A control box hangs beside a machine's moving carriage. Four of these parts hold it clear of the carriage's side plate, because cables rise between the two.

- Side plate: 12.7 mm steel, 9 mm holes at the corners of a rectangle 240 mm wide and 100 mm high.
- Box back: 6.3 mm of steel in all, same hole pattern.
- Cables reach 60 mm out from the plate; cable glands stand 28 mm out from the box.
- Box with contents: 30 kg, 245 mm deep. An operator may lean on its front edge with 500 N.
- The box must come off from inside without disturbing the carriage.

Needed: 160 a year.

Cables and glands take 88 mm of the gap. A length of 103 mm leaves 15 mm between them.

Each pillar is 25.4 mm round bar in S235, zinc plated. It is sawn, then both ends are faced on the lathe so that four pillars give one plane and the box doesn't twist. Edges are chamfered 0.5 mm.

Both ends have an M8 thread 20 mm deep. Separate screws at the two ends let the box come off while the pillars stay on the plate. Through the 12.7 mm plate an M8 x 25 engages 12.3 mm; through the box's back an M8 x 20 engages 13.7 mm.

The box's weight acts about 225 mm out, and the leaning operator 348 mm. Together they pull each upper pillar with (294 x 225 + 500 x 348) / 100 / 2 = 1.2 kN, little for an M8 screw.

The model, in build123d:

```python
"""Box pillar."""

from build123d import *

SHAFT_D = 25.4
COARSE = {3: 0.5, 4: 0.7, 5: 0.8, 6: 1, 8: 1.25, 10: 1.5, 16: 2}
BOX_PILLAR_L = 103
X, Y, Z = Vector(1, 0, 0), Vector(0, 1, 0), Vector(0, 0, 1)
LOW = (Align.CENTER, Align.CENTER, Align.MIN)


def aim(point, way, across=None):
    """A place at point whose z runs along way, and whose x along across."""
    way = Vector(way)
    return Location(Plane(point, x_dir=across or (Y if abs(way.X) > 0.9 else X), z_dir=way))


def disc(d, z0, z1, mode=Mode.ADD):
    """Feature: a round step on the z axis."""
    with Locations((0, 0, (z0 + z1) / 2)):
        Cylinder(d / 2, abs(z1 - z0), mode=mode)


def drill(points, way, d, depth, sink=0, point=False):
    """Feature: holes that enter at points and run along way. Holes of a thread's size are tapped."""
    with Locations([aim(p, way) for p in points]):
        Cylinder(d / 2, depth, align=LOW, mode=Mode.SUBTRACT)
        if sink:
            Cone(sink / 2, d / 2, (sink - d) / 2, align=LOW, mode=Mode.SUBTRACT)
        if point:
            with Locations((0, 0, depth)):
                Cone(d / 2, 0, 0.3 * d, align=LOW, mode=Mode.SUBTRACT)


def tap_blind(points, way, d, depth, pitch=None):
    """Feature: blind threads, drilled three pitches deeper."""
    pitch = pitch or COARSE[d]
    drill(points, way, round(d - pitch, 1), depth + 3 * pitch, point=True)
    drill(points, way, d, depth)


d = SHAFT_D
length = BOX_PILLAR_L
thread = 8

with BuildPart() as pillar:
    disc(d, 0, length)
    chamfer(pillar.edges().filter_by(GeomType.CIRCLE), 0.5)
    tap_blind([(0, 0, 0)], Z, thread, 2.5 * thread)
    tap_blind([(0, 0, length)], -Z, thread, 2.5 * thread)

result = pillar.part
```
